- Drain connection of a 30 L HDPE spray tank. Through it the tank also carries a pipe cross with two pumps, about 1 kg in all.
- Datum: the tank's outer wall, on the outlet's axis; distances run outward.
- The wall is 3 mm thick and flat here, with a 24 mm hole.
- The cross's port faces the tank: its end is at 18 mm, its bore there 25.5 mm. At 27 mm the bore ends in a flat seat, 25.2 mm across, on which lies a 20 x 2 mm O-ring.
- A union nut, 50 mm over its ribs, pulls on a 2 mm wire snap ring for a 25 mm shaft. The ring is trapped between the port's end and the nut's lip, centred at 17 mm. The nut's back is at 12.5 mm.
- The cross's middle is at 56 mm. Landings reach 3 g.
- 16 L/min of pesticide; no leaks allowed.
- 2,000 a year.

Leaks at the tank's wall are the main risk, so I weld the outlet on. That calls for the tank's own material, HDPE. A 38 mm flange, 3 mm thick, gives the weld a broad ring, and a short pilot, 23.6 mm across, centres it in the hole.

The spigot is 25 mm outside and ends at 25.4 mm. That leaves 1.6 mm for the 2 mm O-ring, a squeeze of a fifth, which the sizes set and not the user's grip on the nut. A groove 1 mm deep holds the snap ring. The nut can slide back toward the flange while the ring is fitted.

The bore is 18 mm at the outer end and widens to 19 mm for the mould's core. At 16 L/min the liquid moves at about 1 m/s, which costs the pumps little suction.

In a 3 g landing the hanging kilogram bends the spigot with 30 N x 56 mm, or about 1.6 MPa, small for HDPE. Two mould halves form the groove, and a slide forms each end.

The part in FreeCAD (millimetres):

```python
"""Tank outlet. The origin is the cross's middle; z runs toward the tank, whose outer wall is at z = 56."""

import math
import FreeCAD as App
import Part
from FreeCAD import Vector


def outline(*corners):
    """A closed face in the XZ plane through corners (u, v) or (u, v, radius)."""
    points, runs = [Vector(c[0], 0, c[1]) for c in corners], []
    for k, corner in enumerate(corners):
        here = points[k]
        if len(corner) == 2:
            runs.append([here])
            continue
        back = (points[k - 1] - here).normalize()
        on = (points[(k + 1) % len(points)] - here).normalize()
        half, radius = back.getAngle(on) / 2, corner[2]
        runs.append([
            here + back * (radius / math.tan(half)),
            here + (back + on).normalize() * (radius / math.sin(half) - radius),
            here + on * (radius / math.tan(half)),
        ])
    edges = []
    for run, following in zip(runs, runs[1:] + runs[:1]):
        if len(run) == 3:
            edges.append(Part.Arc(*run).toShape())
        if (run[-1] - following[0]).Length > 1e-6:
            edges.append(Part.LineSegment(run[-1], following[0]).toShape())
    return Part.Face(Part.Wire(edges))


def turned(*profile):
    """Revolves corners (radius, z) about the z axis."""
    return outline(*profile).revolve(Vector(0, 0, 0), Vector(0, 0, 1), 360)


OUTLET_REACH = 56  # from the cross's middle to the tank's outer wall
OUTLET_PILOT = 24
PORT_FACE = 38
PORT_SEAT = 29
SPIGOT_D, SPIGOT_END, RING_Z = 25, PORT_SEAT + 1.6, PORT_FACE + 1  # O-ring 20 x 2; DIN 7993 ring A25


def spigot():
    """The outside of a union's tail, with the groove for its ring."""
    r = SPIGOT_D / 2
    return [(r - 0.4, SPIGOT_END), (r, SPIGOT_END + 0.5), (r, RING_Z - 1.1), (r - 1, RING_Z - 1.1, 0.9), (r - 1, RING_Z + 1.1, 0.9), (r, RING_Z + 1.1)]


outlet = turned((9, SPIGOT_END), *spigot(), (SPIGOT_D / 2, OUTLET_REACH - 3.2, 1), (19, OUTLET_REACH - 3), (19, OUTLET_REACH),
                (OUTLET_PILOT / 2 - 0.2, OUTLET_REACH), (OUTLET_PILOT / 2 - 0.5, OUTLET_REACH + 2.5), (9.5, OUTLET_REACH + 2.5))

result = outlet
Part.show(result)
```
